The suction line of a floor scrubber is made of two hoses that meet end to end inside a clip on the body. This piece joins them.

Requirements:
- Both hoses end in soft cuffs made to stretch over a 38 mm spigot. Their bore is 35.4 mm over a depth of 34 mm, then the hose narrows to 34 mm.
- The cuffs' mouths meet in the middle of the clip.
- One cuff is held by a band clamp, 12 to 22 mm from its mouth. The other is only pushed on.
- Suction up to 15 kPa; dirty water, grit and lint.
- 1,500 a year.

A plain length of pipe does the job. The cuffs set its outside at 38 mm, which stretches them by 2.6 mm and seals without glue.

It is 60 mm long, 30 mm in each cuff. That carries it right through under the band clamp and stops 4 mm short of the cuff's shoulder, so both mouths can close on each other.

The 3 mm wall keeps it round under the clamp and leaves a 32 mm bore, only 2 mm less than the hose. There is no rib or collar to catch lint.

HDPE pipe can be extruded to this size and ignores detergent, so it is sawn to length.

The part in build123d (millimetres):

```python
"""Hose coupling."""

import math
from build123d import *

Z = Vector(0, 0, 1)
STUB_D = 38


def track(points, inset=0, closed=True):
    """Edges through corners (a, b, radius), moved to their left by inset."""
    spots, count, corners = [Vector(p[0], p[1]) for p in points], len(points), []
    for k, here in enumerate(spots):
        before = (here - spots[k - 1]).normalized() if closed or k else (spots[1] - here).normalized()
        after = (spots[(k + 1) % count] - here).normalized() if closed or k < count - 1 else before
        turn = math.atan2(before.cross(after).Z, before.dot(after))
        left = (Z.cross(before) + Z.cross(after)).normalized()
        here += left * inset / math.cos(turn / 2)
        radius = points[k][2] if len(points[k]) > 2 else 0
        radius = max(radius - math.copysign(1, turn) * inset, 0) if radius else 0
        reach, bulge = radius * abs(math.tan(turn / 2)), math.copysign(radius / math.cos(turn / 2) - radius, turn)
        corners.append((here - before * reach, here + left * bulge, here + after * reach))
    edges = []
    for k, (start, middle, end) in enumerate(corners):
        if (end - start).length > 1e-6:
            edges.append(Edge.make_three_point_arc(start, middle, end))
        if (closed or k < count - 1) and (corners[(k + 1) % count][0] - end).length > 1e-6:
            edges.append(Edge.make_line(end, corners[(k + 1) % count][0]))
    return Wire(edges)


def outline(points, inset=0):
    return Face(track(points, inset))


def turned(sketch, at=(0, 0, 0), along=Z, mode=Mode.ADD):
    """Revolves a sketch drawn in (radius, height) about an axis."""
    plane = Plane(at, z_dir=along)
    face = outline(sketch) if isinstance(sketch, list) else sketch
    return revolve(Plane(plane.origin, x_dir=plane.x_dir, z_dir=-plane.y_dir) * face, Axis(at, along), mode=mode)


def oblong(a0, a1, b0, b1, r=0):
    return [(a0, b0, r), (a1, b0, r), (a1, b1, r), (a0, b1, r)]


d = STUB_D
wall = 3
z0 = -30
z1 = 30

with BuildPart() as part:
    turned(oblong(d / 2 - wall, d / 2, z0, z1))

result = part.part
```
